Function: to house a floor cleaner's brush roller and carry its motor and belt. Datum: body centre on the floor, +y ahead, mm.

- Roller: axis y 17, z 19; bristle radius 19.5; x −64 to 61. Its free end runs in a loose block 25 wide, x −69 to −74. Roller and block come out together: 6 toward −x, off the drive square, then down.
- Drive end: 16 × 5 ball bearing beyond x 66; pulleys of 40 and 10 teeth, 2 mm pitch, belt 4 wide, within x 66 to 78.
- Motor: axis y 34.0, z 53.9, body inboard; boss 10, M2.5 holes 16 apart.
- Chassis: floor top z 12, mouth x −80.2 to 66, y −7.5 to 36.9, and on to x 80.2 at y 2.9 to 31.1 for the belt case, which dips to z 3.6; bosses 5.6 across, z 20, at (−30,43.2), (18,43.2); screws from below at (−58,−6.6), (52,−6.6), through tongues of the floor 7 wide that reach into the mouth to y −3.1.
- Bin above: underside z 43.5, then a 45° face z = y + 36.4 with an inlet 72 wide, sealed by 3 mm foam squeezed to 2.

Jam torque 0.12 N m at the roller; hair and grit. 60,000 a year.

Roller, motor and belt must keep their distances, so one ABS injection moulding holds all three. A slide forms the belt case, another the motor's seat.

The hood's radius of 20.5 leaves 1 mm round the bristles, and its 1.8 mm wall ends at z 41.3, clear of the bin. Behind, the hood slants at 45° parallel to the bin's face. The bin then squeezes the foam only in the last 1.4 mm of its way down, so it hardly rubs.

At a jam the belt pulls with 0.12/0.0127 = 9.4 N. The bearing seat therefore stands in a 20 mm boss on the end plate. The motor's holes are slots with 0.4 mm of travel either way, enough to set the belt without a tensioner.

Two hollow ears fit over the chassis bosses and locate the tray; two more screws come from below. Ribs inside the hood guide the loose bearing block, so that it drops out with the roller for cleaning.

The part in FreeCAD (millimetres):

```python
"""Roller tray."""

import FreeCAD as App
import Part
from FreeCAD import Vector
import math


def sin(angle):
    return math.sin(math.radians(angle))


def cos(angle):
    return math.cos(math.radians(angle))


def tan(angle):
    return math.tan(math.radians(angle))


def polar(radius, angle, centre=(0, 0)):
    return centre[0] + radius * cos(angle), centre[1] + radius * sin(angle)


SIDES = (1, -1)
ORIGIN = (0, 0)
WALL = 2
DRAFT, FINE_DRAFT = 1, 0.6
CORNER = WALL / 2  # radius inside a corner between walls
BOSS = 5.6
PILOT = 2.05
CLEAR = 2.9
SMALL_BOSS = 4.8
SMALL_PILOT = 1.7
PILOT_DEPTH = 9.5
PRESS = 0.08
LEAD_IN = 0.3  # chamfer at the mouth of a fit
UNDERSIDE = 10
FLOOR = UNDERSIDE + WALL
ROLLER_MOTOR_SCREWS = 16
ROLLER_Y = 17
ROLLER_D = 38
CORE_ENDS = (-64, 61)
ROLLER_Z = ROLLER_D / 2
CAP_T = 3
FELT_T = 2
HOOD_R, HOOD_WALL, HOOD_LEFT, HOOD_BACK = 20.5, 1.8, -80.2, -11
PLATE_X = CORE_ENDS[1] + CAP_T + FELT_T
BLOCK_X = CORE_ENDS[0] - CAP_T - FELT_T
BLOCK_W = 25
RAMP = ROLLER_Z - ROLLER_Y + (HOOD_R + HOOD_WALL) * math.sqrt(2)  # the hood's slanted back lies on z = y + RAMP
INLET_W, INLET_Y = 72, (-6.5, 3)
TRAY_CUPS, TRAY_BOSSES = [(-30, 43.2), (18, 43.2)], [(-58, -6.6), (52, -6.6)]
BELT_SPAN = 38.82
BELT_ANGLE = 64
BELT_SET, BELT_CASE_H, BELT_BOSSES = 0.4, 12.2, [(21, 0), (46, 6.6), (46, -6.6)]
BELT_CASE_D = 30.8
CUP_SEAT = 20


def hull(a, da, b, db):
    """Two circles and the tangents between them, as arcs (centre, radius, first and last angle)."""
    way = math.degrees(math.atan2(b[1] - a[1], b[0] - a[0]))
    turn = math.degrees(math.acos((da - db) / 2 / math.dist(a, b)))
    return [(a, da / 2, way + turn, way + 360 - turn), (b, db / 2, way - turn, way + turn)]


def prism(arcs, z0, z1, angle=DRAFT):
    """Arcs joined by tangents, set at z0 and drawn to z1. It narrows by the draft angle on the way; a negative angle widens it.

    The angles of an arc are those of the outward normal; a hollow arc has a negative radius.
    """
    inset = (z1 - z0) * tan(angle)

    def flank(centre, radius, at):
        return Vector(*polar(radius, at, centre), z0), Vector(*polar(radius - inset, at, centre), z1)

    faces = []
    for (centre, radius, start, end), following in zip(arcs, arcs[1:] + arcs[:1]):
        line = Part.makeLine(*flank(centre, radius, start))
        faces.append(line.revolve(Vector(*centre, 0), Vector(0, 0, 1), end - start))
        a, b = flank(centre, radius, end)
        c, d = flank(*following[:3])
        if a.distanceToPoint(c) > 0.001:
            faces.append(Part.Face(Part.makePolygon([a, c, d, b, a])))
    caps = []
    for z in (z0, z1):
        rim = [e for f in faces for e in f.Edges if abs(e.CenterOfMass.z - z) < 0.001]
        caps.append(Part.Face(Part.Wire(rim)))
    return Part.makeSolid(Part.makeShell(faces + caps))


def block(x0, x1, y0, y1, z0, z1, angle):
    """A drafted block with sharp corners."""
    inset = (z1 - z0) * tan(angle)
    # a wedge narrows along y, so it is drawn lying down and then set upright
    wedge = Part.makeWedge(x0, z0, -y1, -y1 + inset, x0 + inset, x1, z1, -y0, -y0 - inset, x1 - inset)
    wedge.rotate(Vector(0, 0, 0), Vector(1, 0, 0), 90)
    return wedge


def turned(points, at=ORIGIN):
    """A half section (radius, z) revolved about an upright axis."""
    section = Part.Face(Part.makePolygon([Vector(r, 0, z) for r, z in points + points[:1]]))
    return section.revolve(Vector(0, 0, 0), Vector(0, 0, 1), 360).translated(Vector(*at, 0))


def peg(at, d, z0, z1, angle=FINE_DRAFT):
    """A round boss or hole, d across at z0 and drafted toward z1."""
    height, base, way = abs(z1 - z0), Vector(*at, z0), Vector(0, 0, math.copysign(1, z1 - z0))
    if angle:
        return Part.makeCone(d / 2, d / 2 - height * tan(angle), height, base, way)
    return Part.makeCylinder(d / 2, height, base, way)


def stud(at, d, root, tip):
    """A boss that is d across at its tip and thickens toward its root."""
    return peg(at, d, tip, root, -FINE_DRAFT)


def pilot(at, mouth, end, d=PILOT):
    """A cored hole for a thread-forming screw, with a lead-in."""
    way, depth = math.copysign(1, end - mouth), min(abs(end - mouth), PILOT_DEPTH)
    taper, end = depth / 2 * tan(FINE_DRAFT), mouth + way * depth
    return turned([(0, mouth), (d / 2 + 0.35, mouth), (d / 2 + taper, mouth + 0.4 * way), (d / 2 - taper, end), (0, end)], at)


def bore(at, d, mouth, floor):
    """A short straight bore with a lead-in."""
    knee = mouth + math.copysign(LEAD_IN, floor - mouth)
    return turned([(0, mouth), (d / 2 + LEAD_IN, mouth), (d / 2, knee), (d / 2, floor), (0, floor)], at)


def belt_plane(x):
    """Faces +x at the roller's axis; its own x points to the roller's motor."""
    turn = App.Rotation(Vector(1, 1, 1), 120) * App.Rotation(Vector(0, 0, 1), BELT_ANGLE)
    return App.Placement(Vector(x, ROLLER_Y, ROLLER_Z), turn).toMatrix()


def hood_body(r, foot, x0, x1):
    """The roller's hood from the side: round in front, slanted behind, where the bin sits on it."""
    wall = r - HOOD_R - HOOD_WALL
    ramp, top, back = RAMP + wall * math.sqrt(2), ROLLER_Z + r, HOOD_BACK - wall
    lean = (ROLLER_Z - foot) * tan(DRAFT)
    axis = (ROLLER_Y, ROLLER_Z)
    start, middle, crown = Vector(x0, *polar(r, 1, axis)), Vector(x0, *polar(r, 45, axis)), Vector(x0, ROLLER_Y, top)
    kinks = [(top - ramp, top), (back, back + ramp)]
    arc = Part.Arc(start, middle, crown).toShape()
    rest = Part.makePolygon([crown] + [Vector(x0, *p) for p in kinks + [(back - lean - 0.1, foot), (ROLLER_Y + r + lean, foot)]] + [start])
    body = Part.Face(Part.Wire([arc] + rest.Edges)).extrude(Vector(x1 - x0, 0, 0))
    edges = [e for e in body.Edges if any(math.dist((e.CenterOfMass.y, e.CenterOfMass.z), kink) < 0.01 for kink in kinks)]
    return body.makeFillet(2 * CORNER + r - HOOD_R, edges)


def hood_room():
    guide_end = BLOCK_X - 1.3
    room = hood_body(HOOD_R, 0, -90, 90).common(block(HOOD_LEFT - 0.1, PLATE_X + 0.15, -30, 60, 0, 50, 0.5))
    guides = [block(-85, guide_end, y - 0.6, y + 0.6, 0, 45, -0.5) for y in (ROLLER_Y - BLOCK_W / 2 - 1, ROLLER_Y + BLOCK_W / 2 + 1)]  # guides for the bearing block
    room = room.cut(guides).removeSplitter()
    # the long edges are the smooth seams of the hood
    edges = [e for e in room.Edges if e.CenterOfMass.z > 0.01 and e.Length < 100 and abs(e.CenterOfMass.x - guide_end) > 1]
    return room.makeFillet(CORNER, edges)


def belt_outline(grow=0):
    motor, case_r, bend = (BELT_SPAN, 0), 26.8 / 2, 2 * CORNER
    turn = math.degrees(math.acos((BELT_CASE_D - 14) / 2 / BELT_SPAN))
    lean = turn + math.degrees(math.acos((14 / 2 + bend) / (case_r + bend)))
    return [
        (ORIGIN, BELT_CASE_D / 2 + grow, turn, 360 - turn),
        (polar(case_r + bend, -lean, motor), grow - bend, -turn, -lean),
        (motor, case_r + grow, -lean, lean),
        (polar(case_r + bend, lean, motor), grow - bend, lean, turn),
    ]


def inlet(z0, z1, ramp):
    shaft = Part.makeBox(INLET_W, INLET_Y[1] - INLET_Y[0], z1 - z0, Vector(-INLET_W / 2, INLET_Y[0], z0))
    shaft = shaft.makeFillet(3, [e for e in shaft.Edges if abs(e.CenterOfMass.z - (z0 + z1) / 2) < 0.01])
    points = [(-12, -12 + ramp - 6), (8, 8 + ramp - 6), (8, 8 + ramp + 6), (-12, -12 + ramp + 6)]
    band = Part.Face(Part.makePolygon([Vector(-50, *p) for p in points + points[:1]])).extrude(Vector(100, 0, 0))
    return shaft.common(band)


def cup(at):
    """A hollow ear that sits over a boss of the chassis."""
    return peg(at, BOSS + 4.2, FLOOR, CUP_SEAT + WALL), [peg(at, BOSS + 0.7, FLOOR, CUP_SEAT), peg(at, CLEAR, CUP_SEAT, CUP_SEAT + WALL, 0)]


def make_brush_tray():
    side = belt_plane(PLATE_X)

    hood = hood_body(HOOD_R + HOOD_WALL, FLOOR, -90, PLATE_X + WALL)
    hood = hood.common(block(HOOD_LEFT - HOOD_WALL, 90, -30, 60, FLOOR, 50, 0.5)).removeSplitter()
    left = min(hood.Faces, key=lambda f: f.CenterOfMass.x)
    hood = hood.makeFillet(CORNER + HOOD_WALL, [e for e in left.Edges if e.CenterOfMass.z > FLOOR + 0.01])

    room = hood_room().cut([prism(hull(at, BOSS, (at[0], -12), BOSS), FLOOR, 45, -0.5) for at in TRAY_BOSSES])

    pocket = prism(belt_outline(-1.5), WALL, BELT_CASE_H, -FINE_DRAFT)
    pocket = pocket.makeFillet(CORNER, [e for e in pocket.Edges if abs(e.CenterOfMass.z - WALL) < 0.001])

    case = prism(belt_outline(), 0, BELT_CASE_H, FINE_DRAFT).transformed(side)
    tray = hood.multiFuse([case] + [cup(at)[0] for at in TRAY_CUPS]).removeSplitter()
    tray = tray.cut([room, inlet(20, 45, RAMP - 1), pocket.transformed(side)] + [hole for at in TRAY_CUPS for hole in cup(at)[1]])

    bosses = [peg(ORIGIN, 20, WALL, 6)] + [stud(at, SMALL_BOSS, WALL, BELT_CASE_H) for at in BELT_BOSSES]
    tray = tray.multiFuse([boss.transformed(side) for boss in bosses]).removeSplitter()

    holes = [bore(ORIGIN, 16 - PRESS / 2, 6, 1), peg(ORIGIN, 13.6, -1, 2, 0)]  # seat of a 688 bearing
    for y, d in [(0, 10.1)] + [(end * ROLLER_MOTOR_SCREWS / 2, 2.8) for end in SIDES]:  # face of a 385 motor, slotted so that the belt can be set
        holes.append(prism(hull((BELT_SPAN - BELT_SET, y), d, (BELT_SPAN + BELT_SET, y), d), 0, WALL, 0))
    holes += [pilot(at, BELT_CASE_H, WALL, SMALL_PILOT) for at in BELT_BOSSES]
    tray = tray.cut([hole.transformed(side) for hole in holes] + [pilot(at, FLOOR, FLOOR + 10) for at in TRAY_BOSSES])
    return tray.removeSplitter()


result = make_brush_tray()
Part.show(result)
```
